- Job: closes the hub of a six-rotor drone from above and carries the electronics housing on its deck.
- Datum: hub centre, x along arm 1, sizes in mm.
- Six arm hinge blocks lie beneath, one every 60°. Their top faces are 44 wide and run from x 150 to 213, with M3 threads at x 158, 186 and 208, y ±18.
- Under full thrust each arm pushes its block inward against this plate with 2.6 kN.
- Four spacers with M3 threads stand at x ±68, y -77 and 61. The housing's screws pass through into them.
- A skirt under the housing, 19 × 47 outside with 7.5 corner radii, centred at (-42, -2), reaches 4.5 down and guides the signal leads.
- The barrel of an arming button, 12 across, comes down at (-68, -4), with its terminals below.
- Weather: outdoors, light rain. Quantity: 100 a year.

The arms' inward push is the main load. The narrowest section of an ear, across two screw holes, is (44 - 6.4) × 3 = 113 mm², so 2.6 kN makes only 23 MPa. A 3 mm sheet of 7075-T6 is ample, and a laser cuts the whole shape flat.

The ears run out to 213 mm, the full length of the blocks, so six screws clamp each one. Their holes are 3.2 mm.

The window for the skirt is 19.6 × 47.6 mm. That leaves 0.3 mm all round for a housing that isn't machined, and the skirt then covers the cut metal edge where the leads pass. A 16 mm hole clears the button's barrel by 2 mm all round.

Two slots of 84 × 22 mm, two small tie slots and six spare 3.2 mm holes complete the pattern. The edges are brushed before anodising.

The model, in FreeCAD:

```python
"""Top plate."""

import math
import FreeCAD as App
import Part
from FreeCAD import Vector

ARMS = 6
PLATE_T = 3
PLATE_HOLE, EAR_CORNER = 3.2, 1.5
BLOCK_W = 44
BLOCK_OUT = 213
EAR_ROOT = 191
BLOCK_SCREWS = [(x, y) for x in (158, 186, 208) for y in (-18, 18)]
DECK_SLOT, DECK_SLOT_Y = (84, 22), 145
DECK_SPARE_HOLES = [(s * x, y) for s in (-1, 1) for x, y in ((106, -23), (106, 23), (131, 0))]
DECK_TIE_SLOT, DECK_TIE_SLOTS = (14, 4), [(-104, 116), (104, 116)]
SIGNAL_WAY, SIGNAL_WAY_AT, LINER, PRINT_PLAY = (16, 44), (-42, -2), (1.5, 4.5), 0.3  # the deck housing lines the plate's edge
SPACERS = [(x, y) for x in (-68, 68) for y in (-77, 61)]
BUTTON_AT = (-68, -4)
BUTTON_WAY = 16


def turned(point, angle):
    c, s = math.cos(math.radians(angle)), math.sin(math.radians(angle))
    return (point[0] * c - point[1] * s, point[0] * s + point[1] * c)


def on_arms(points):
    return [turned(p, 360 / ARMS * k) for k in range(ARMS) for p in points]


def upright_edges(shape, height):
    return [e for e in shape.Edges if abs(e.CenterOfMass.z - height / 2) < 1e-4]


def hub_plate(ear_end):
    half = BLOCK_W / 2
    corners = on_arms([(EAR_ROOT, -half), (ear_end, -half), (ear_end, half), (EAR_ROOT, half)])
    points = [Vector(x, y, 0) for x, y in corners]
    hub = Part.Face(Part.makePolygon(points + points[:1])).extrude(Vector(0, 0, PLATE_T))
    hub = hub.makeFillet(5, [e for e in upright_edges(hub, PLATE_T)
                             if math.hypot(e.CenterOfMass.x, e.CenterOfMass.y) < EAR_ROOT + 3])
    return hub.makeFillet(EAR_CORNER, [e for e in upright_edges(hub, PLATE_T)
                                       if math.hypot(e.CenterOfMass.x, e.CenterOfMass.y) > ear_end])


def rounded_window(width, height, radius, at):
    window = Part.makeBox(width, height, PLATE_T, Vector(at[0] - width / 2, at[1] - height / 2, 0))
    return window.makeFillet(radius, upright_edges(window, PLATE_T))


def signal_way(margin=0):
    return rounded_window(SIGNAL_WAY[0] + 2 * margin, SIGNAL_WAY[1] + 2 * margin, 6 + margin, SIGNAL_WAY_AT)


def tie_slot(length, width, at):
    x, y = at
    r = width / 2
    h = length / 2 - r
    a, b = Vector(x - h, y - r, 0), Vector(x + h, y - r, 0)
    c, d = Vector(x + h, y + r, 0), Vector(x - h, y + r, 0)
    outline = Part.Wire([
        Part.LineSegment(a, b).toShape(),
        Part.Arc(b, Vector(x + h + r, y, 0), c).toShape(),
        Part.LineSegment(c, d).toShape(),
        Part.Arc(d, Vector(x - h - r, y, 0), a).toShape(),
    ])
    return Part.Face(outline).extrude(Vector(0, 0, PLATE_T))


def hole(radius, at):
    return Part.makeCylinder(radius, PLATE_T + 2, Vector(at[0], at[1], -1))


cuts = [rounded_window(*DECK_SLOT, 3, (0, y)) for y in (-DECK_SLOT_Y, DECK_SLOT_Y)]
cuts.append(signal_way(LINER[0] + PRINT_PLAY))
cuts += [tie_slot(*DECK_TIE_SLOT, at) for at in DECK_TIE_SLOTS]
cuts += [hole(PLATE_HOLE / 2, at) for at in on_arms(BLOCK_SCREWS) + SPACERS + DECK_SPARE_HOLES]
cuts.append(hole(BUTTON_WAY / 2, BUTTON_AT))

plate = hub_plate(BLOCK_OUT).cut(cuts)

result = plate
Part.show(result)
```
